The drive's power board needs a mount that also cools it. Places are (across, up) from the housing's lower middle; stations count rearward from the gear carrier's rear face.

The board stands upright with its back 19 across. Its M2.5 screw holes are at stations 19 and 77, at 53 and 83.5 up. It gives off 0.6 W through a soft pad, 24 x 26 x 3.5, centred at station 58 and 69.5 up, which should be squeezed to 3 mm. The tube's wall is at 27 across, and a screw boss of 5.5 mm radius stands in its corner round (25.5, 95.5); neither may be touched.

The aluminium carrier takes the heat. It has M3 threads at (14.8, 51.5) and (14.8, 85), in a recess 0.5 deep and 42.9 high, centred 68.25 up and open outward from 9.3 across. A brake resistor shares the lower screw. A 19 mm gear turns at (0, 70). 1,000 a year.

The heat has to travel from the pad to the carrier, so one bent aluminium sheet does both jobs. In 5052, 2 mm thick and 42.5 high, it conducts 138 x 0.000085/0.058 = 0.2 W/K. The board's 0.6 W then costs 3 K.

The pad's squeeze places the long leg: its inner face lies 3 mm from the board's back, at 22 across. The outer face is at 24, which leaves 3 mm to the tube's wall. The top edge, at 89.5 up, comes closer to the screw boss: √(1.5² + 6²) - 5.5 = 0.7 mm, or 0.5 mm if the foot sits 0.2 mm high in its recess. Four 4.2 mm holes take self-clinching standoffs that hold the pad's 3 mm gap. They sit 6 mm from the sheet's edges, so that pressing them in doesn't bulge the edge, and this gives the leg its 83.5 mm length.

The foot, 14.5 mm deep, fits the carrier's recess with 0.2 mm of play and has two 3.4 mm screw holes. An arc of 11 mm radius is cut from its edge to clear the gear by 1.5 mm. Laser cutting and one bend need no tooling.

The part in FreeCAD (millimetres):

```python
"""Board bracket. The long leg lies on z = 0 along x; the foot rises at x = 0.

x = 0 is 0.5 ahead of the carrier's rear face, y = 0 is 68.25 up, and z counts inward from 24 across.
POWER_BOARD_X, CARRIER_REAR and BRACKET_AT count from the housing's front face, 61 ahead of the carrier's rear face.
"""

import math

import FreeCAD as App
import Part
from FreeCAD import Vector

FLANGE, SPIGOT = 7, 3  # together the thickness of the housing's front plate
PLATE = FLANGE + SPIGOT
M3 = {"clear": 3.4}
ENCODER_DRIVER = {"module": 1, "teeth": 17, "shift": 0}


def tip_d(gear):
    return gear["module"] * (gear["teeth"] + 2 + 2 * gear["shift"])


OUTPUT = (0, 70)
CASE_FLOOR, ROOM_DEPTH, CARRIER_T = 10, 30, 11
GEARS_FROM = PLATE + CASE_FLOOR
CARRIER_FRONT = GEARS_FROM + ROOM_DEPTH
CARRIER_REAR = CARRIER_FRONT + CARRIER_T
BOARD_R = 2
POWER_BOARD_X = 109
POWER_BOARD_Z = 69.5
POWER_HOLE_X, POWER_HOLE_LOW, POWER_HOLE_HIGH = 29, -16.5, 14  # from the board's middle
POWER_HOLES = [(along * POWER_HOLE_X, up) for along in (-1, 1) for up in (POWER_HOLE_LOW, POWER_HOLE_HIGH)]
CLINCH_D = 4.2
CLINCH_EDGE = 6
BRACKET_T, BRACKET_BEND, BRACKET_FOOT, BRACKET_OUT = 2, 2, 14.5, 24
FOOT_SUNK = 0.5
BRACKET_AT = CARRIER_REAR - FOOT_SUNK
BRACKET_L = POWER_BOARD_X + POWER_HOLE_X + CLINCH_EDGE - BRACKET_AT
BRACKET_H, BRACKET_Z = POWER_HOLE_HIGH - POWER_HOLE_LOW + 2 * CLINCH_EDGE, POWER_BOARD_Z + (POWER_HOLE_LOW + POWER_HOLE_HIGH) / 2
CLINCH_HOLES = [(POWER_BOARD_X + x - BRACKET_AT, POWER_BOARD_Z + up - BRACKET_Z) for x, up in POWER_HOLES]
FOOT_RELIEF_D = tip_d(ENCODER_DRIVER) + 3  # round the teeth of the encoder's driver
BRACKET_SCREWS = [(14.8, 85), (14.8, 51.5)]  # the lower one also holds the brake resistor, which ends clear of the encoder's driver


def at(x, z):
    """A point of the section, on the bracket's side at low y."""
    return Vector(x, -BRACKET_H / 2, z)


def line(a, b):
    return Part.LineSegment(a, b).toShape()


# both bend radii share one centre, at x = z = bend
bend = BRACKET_BEND + BRACKET_T
inner_mid = bend - BRACKET_BEND * math.sqrt(0.5)
outer_mid = bend - bend * math.sqrt(0.5)
section = Part.Wire([
    line(at(bend, 0), at(BRACKET_L, 0)),
    line(at(BRACKET_L, 0), at(BRACKET_L, BRACKET_T)),
    line(at(BRACKET_L, BRACKET_T), at(bend, BRACKET_T)),
    Part.Arc(at(bend, BRACKET_T), at(inner_mid, inner_mid), at(BRACKET_T, bend)).toShape(),
    line(at(BRACKET_T, bend), at(BRACKET_T, BRACKET_FOOT)),
    line(at(BRACKET_T, BRACKET_FOOT), at(0, BRACKET_FOOT)),
    line(at(0, BRACKET_FOOT), at(0, bend)),
    Part.Arc(at(0, bend), at(outer_mid, outer_mid), at(bend, 0)).toShape(),
])
bracket = Part.Face(section).extrude(Vector(0, BRACKET_H, 0))

# the corners at the ends of both legs
tips = []
for e in bracket.Edges:
    c = e.CenterOfMass
    on_side = abs(abs(c.y) - BRACKET_H / 2) < 1e-4
    at_end = abs(c.x - BRACKET_L) < 1e-4 or abs(c.z - BRACKET_FOOT) < 1e-4
    if on_side and at_end:
        tips.append(e)
bracket = bracket.makeFillet(BOARD_R, tips)

pockets = [Part.makeCylinder(CLINCH_D / 2, BRACKET_T, Vector(x, y, 0)) for x, y in CLINCH_HOLES]
for spots, d in ((BRACKET_SCREWS, M3["clear"]), ([OUTPUT], FOOT_RELIEF_D)):
    for across, up in spots:
        pockets.append(Part.makeCylinder(d / 2, BRACKET_T, Vector(0, up - BRACKET_Z, BRACKET_OUT - across), Vector(1, 0, 0)))
bracket = bracket.cut(pockets)

result = bracket
Part.show(result)
```
